A ball falls into this piece, rests, and is shot out by a striker. Datum: table z 0, body axis x = y = 0, front −y; mm.

The seated ball, 40 to 40.6, centres on (0, −46.8, 74.4) and leaves forward, 30° upward. It arrives from (0, −21.8, 111). An 8 mm striker comes along the shot line from behind; its face stands 20 behind the ball's centre, then draws back 20. The ball should follow it by only about 4. A 3.2 thick gate also swings through the rear at x 0.

In front, the housing's inside radius is 67 at z 73 and 65.8 at z 100, with a port 46 wide and 59 high, its ends round, centred at z 89.5. Behind, the gear case has corners at (y, z) (−6.7, 60), (−6.7, 81) and (0.6, 96).

The base offers 2.9 screw holes in seats at z 39, (±11, −42), and z 45, (0, −57), for 2.6 × 8 screws from below. A child's finger may press the floor with 50 N. 50,000 a year.

The ball has to sit on the striker's line every time, and must not bounce out after its drop. I use a U of 21.5 mm radius with 1.8 mm walls, moulded in ABS by a straight pull.

Three ribs, 1.2 mm thick, rise from the floor to the ball's 20 mm radius, so a 40 mm ball centres on the shot. The floor slopes 30° back, and the ball rolls against the striker by itself. A rear wall sloping at 53.5° guides the drop and stops the ball about 4 mm back when the striker draws. Its slot, 9.2 mm wide, leaves 0.6 mm each side of the striker and also passes the gate.

At the mouth a crescent apron follows the housing, and a lip 0.9 mm high between the ribs stays 0.6 mm below the path of a 40 mm ball. Above the floor the lip's rear face leans 1° forward. If it followed the housing too, it would lean 9° back over the floor, an undercut of 0.15 mm for the upper mould half. Three 5.5 mm bosses under the floor take the screws and carry a finger's push to the base.

The model, in CadQuery:

```python
"""Channel."""

import math
import cadquery as cq

BALL_D = 40  # ITTF ball
BALL_R = BALL_D / 2
DRAFT = 0.6  # degrees, on the core pins of the screw holes
SLOPE = math.tan(math.radians(DRAFT))
WINDOW_LEAN, STEP_LEAN = 3, 5  # degrees from upright: the channel's rear edge, and its bounds below the mouth
WINDOW_SLOPE, STEP_SLOPE = (math.tan(math.radians(lean)) for lean in (WINDOW_LEAN, STEP_LEAN))


def polar(centre, radius, angle):
    return centre[0] + radius * math.cos(math.radians(angle)), centre[1] + radius * math.sin(math.radians(angle))


PILOT_D = 2.1
BOSS_D = 5.5
PILOT_DEPTH = 8.5
SKIRT_R = 81.7
SHOT_ANGLE = 30
SEAT = (-46.8, 74.4)


def shot(back, up):
    """(y, z) of a point so far behind the seated ball, along the shot, and so far above it."""
    return polar(polar(SEAT, back, -SHOT_ANGLE), up, 90 - SHOT_ANGLE)


CHANNEL_R, CHANNEL_WALL, CHANNEL_TOP, CHANNEL_REAR = 21.5, 1.8, 99, -4.3
CHANNEL_MOUTH = [(70.8, 45), (66.5, 72), (65.2, CHANNEL_TOP + 1)]  # follows the shell
RAIL_X, RAIL_T, RAIL_REACH, RAIL_NOSE_R = 10, 1.2, 12.2, 1
APRON_Z, APRON_R, APRON_T, LIP_ARC, LIP_H = 77, 21, 1.6, 24, 0.9  # the crescent at the mouth, and its lip between the rails
LIP_FOOT, LIP_LEAN = (66.7, 61), 1  # radius and height at the foot of the lip's rear face, and the degrees it leans forward to free the upper mould half
CHUTE_BACK, CHUTE_SLOT_W, CHUTE_SLOT_Y = 23.5, 9.2, -31.5
FEED_ANGLE = 53.5  # the back wall's slope
CHANNEL_FEET = [((-11, -42), 39), ((11, -42), 39), ((0, -57), 45)]  # place and height


def taper(at, z0, z1, r0, r1):
    """An upright cone, r0 at z0 and r1 at z1."""
    return cq.Workplane(obj=cq.Solid.makeCone(r0, r1, z1 - z0, cq.Vector(*at, z0), cq.Vector(0, 0, 1)))


def pilot(at, mouth):
    """A screw's drafted pilot hole with its lead-in, running upward."""
    tip_r = PILOT_D / 2 - 0.05
    pin = taper(at, mouth, mouth + PILOT_DEPTH, tip_r + PILOT_DEPTH * SLOPE, tip_r)
    return pin.union(taper(at, mouth, mouth + 0.3, PILOT_D / 2 + 0.3, PILOT_D / 2))


def turned(points):
    """The solid of a (radius, z) outline about an upright axis."""
    return cq.Workplane("XZ").polyline(points).close().revolve(360, (0, 0, 0), (0, 1, 0))


SHOT_WAY = (0, *polar((0, 0), -1, -SHOT_ANGLE))
SHOT_PLANE = cq.Plane(origin=(0, *SEAT), xDir=(1, 0, 0), normal=SHOT_WAY)  # square to the shot, its y pointing up


def chute_plane(back):
    return cq.Plane(
        origin=(0, *polar(SEAT, back, FEED_ANGLE - 90)),
        xDir=(1, 0, 0),
        normal=(0, *polar((0, 0), 1, FEED_ANGLE + 90)),
    )


def channel_body(extra):
    """The U and its sloping back wall, so much larger than their inside."""
    radius = CHANNEL_R + extra
    left, right = polar((0, 0), radius, 181), polar((0, 0), radius, 359)
    back = chute_plane(CHUTE_BACK + extra)
    return (
        cq.Workplane(SHOT_PLANE)
        .workplane(offset=-50)
        .moveTo(*left)
        .threePointArc((0, -radius), right)
        .lineTo(*polar(right, 60, 89))
        .lineTo(*polar(left, 60, 91))
        .close()
        .extrude(100)
        .cut(cq.Workplane(back).rect(300, 300).extrude(-100))
        .faces(cq.selectors.DirectionMinMaxSelector(back.zDir, False))
        .edges("not >Z")
        .fillet(CHANNEL_WALL / 2 + extra)
    )


def channel_bounds():
    """The room that the shell and the gear case leave for the channel."""
    room = turned([(0, 0), (CHANNEL_MOUTH[0][0] + CHANNEL_MOUTH[0][1] * STEP_SLOPE, 0), *CHANNEL_MOUTH, (0, CHANNEL_MOUTH[-1][1])])
    side = (
        cq.Workplane("YZ", origin=(-100, 0, 0))
        .polyline([(-100, 0), (CHANNEL_REAR + CHANNEL_TOP * WINDOW_SLOPE, 0), (CHANNEL_REAR, CHANNEL_TOP), (-100, CHANNEL_TOP)])
        .close()
        .extrude(200)
    )
    return room.intersect(side)


rails = cq.Workplane()
for x in (-RAIL_X, 0, RAIL_X):
    near = max(abs(x) - RAIL_T / 2, 0)
    nose = cq.Plane(
        origin=(x - RAIL_T / 2, *shot(-RAIL_REACH, -math.sqrt(BALL_R ** 2 - near ** 2))),
        xDir=(0, *polar((0, 0), 1, -SHOT_ANGLE)),
        normal=(1, 0, 0),
    )
    rails = rails.union(
        cq.Workplane(nose).center(25, -2.5).rect(50, 5).extrude(RAIL_T).edges("|X").fillet(RAIL_NOSE_R)
    )
rails = rails.intersect(channel_body(CHANNEL_WALL / 2))

lip_rear = [polar(LIP_FOOT, along, 90 - LIP_LEAN) for along in (-10, 20)]  # cuts the apron only above the middle of the floor's wall
apron = (
    cq.Workplane("XZ")
    .center(0, APRON_Z)
    .circle(APRON_R)
    .extrude(SKIRT_R)
    .cut(turned([(0, CHANNEL_MOUTH[0][1]), *((r - APRON_T, z) for r, z in CHANNEL_MOUTH), (0, CHANNEL_MOUTH[-1][1])]))
    .cut(channel_body(CHANNEL_WALL / 2).intersect(turned([(0, lip_rear[0][1]), *lip_rear, (0, lip_rear[1][1])])))
    .cut(cq.Workplane(SHOT_PLANE).workplane(offset=-50).center(0, LIP_ARC + LIP_H - CHANNEL_R).circle(LIP_ARC).extrude(100))
)

channel = channel_body(CHANNEL_WALL)
for at, z in CHANNEL_FEET:
    channel = channel.union(taper(at, z, SEAT[1] - 15, BOSS_D / 2, BOSS_D / 2 + 0.35)).cut(pilot(at, z))
channel = (
    channel.cut(channel_body(0))
    .union(rails)
    .union(apron)
    .intersect(channel_bounds())
    .cut(cq.Workplane("XY", origin=(0, CHUTE_SLOT_Y, SEAT[1])).box(CHUTE_SLOT_W, 40, 60, centered=(True, False, True)))
)

result = channel
```
